Two long bars carry the equipment frame of a small tracked robot on its hull; we need four a year. Measured from the bar's front end, each stands on a 3 mm hull flange with M8 screws coming up at 67 and 567 mm. On top, the frame's cross bars are held by M5 screws at 157 and 627 mm, a mains adapter at 432 and, on one bar, a cable clamp at 534, and the customer will add things of his own anywhere. An upright plate is held against the front end by one M8 screw, on the bar's middle and 20 mm above the flange. The frame overhangs the tracks, whose tops run 40 mm above the flange, and must clear them by at least 30 mm. Each bar carries up to 550 N, outdoors, and may be 760 mm long at most.

The fixings are many and some aren't known yet, so I use anodised T-slot bar. Its 8 mm slots take a nut anywhere along the top and bottom, and no cross holes are needed.

The height follows from the tracks. A 40 mm bar would put the frame level with their tops. A 40 × 80 bar stood on edge leaves 40 mm of air, where 30 is asked.

The section has two cores of 6.8 mm, which is the tapping size for M8. The lower one lies 20 mm above the flange, just where the front plate has its screw, so that end is simply tapped 18 mm deep. The bar is sawn to 730 mm, which runs past the rear cross bar at 627. The rest is deburring the sawn ends by hand.

The model, in FreeCAD:

```python
"""Riser. z runs back from the bar's front end, and y up from the middle of its height, so the hull flange is at y = -40."""

import FreeCAD as App
import Part
from FreeCAD import Vector

Z = Vector(0, 0, 1)
RISER_Y = (45, 775)
RISER = (40, 80)


def prism(points, length):
    """A closed outline in XY, extruded along z."""
    return Part.Face(Part.makePolygon(points + points[:1])).extrude(Z * length)


def slot_section(width, height):
    """Outline, void and cores of a T-slot bar: 40 x 80 with 8 mm slots."""
    cell = min(width, height)
    slot = [(4.1, 0), (4.1, 3), (13.5, 3), (13.5, 5), (6, 12.5)]
    points = []
    for k, (run, out) in enumerate(((width, height), (height, width)) * 2):
        side = [(1 - run / 2, 0)]
        for middle in (cell * (n + 0.5) - run / 2 for n in range(run // cell)):
            side += [(middle - u, v) for u, v in slot] + [(middle + u, v) for u, v in slot[::-1]]
        side.append((run / 2 - 1, 0))
        turn = App.Rotation(Z, 90 * k)
        points += [turn.multVec(Vector(u, v - out / 2, 0)) for u, v in side]
    points = [Vector(round(p.x, 2), round(p.y, 2), 0) for p in points]
    cores = [Vector(0, cell * (n + 0.5) - height / 2, 0) for n in range(height // cell)]
    void = [(-17, -1.5), (-6, -12.5), (6, -12.5), (17, -1.5), (17, 1.5), (6, 12.5), (-6, 12.5), (-17, 1.5)]
    return points, [Vector(x, y, 0) for x, y in void], cores, 6.8


def make_bar(length, width, height):
    points, void, cores, core_d = slot_section(width, height)
    bar = prism(points, length).cut(prism(void, length))
    for at in cores:
        bar = bar.cut(Part.makeCylinder(core_d / 2, length, at))
    return bar


bar = make_bar(RISER_Y[1] - RISER_Y[0], *RISER)

# M8 thread, 18 deep, in the front end of the lower core
result = bar.cut(Part.makeCylinder(8 / 2, 18, Vector(0, -20, 0)))
Part.show(result)
```
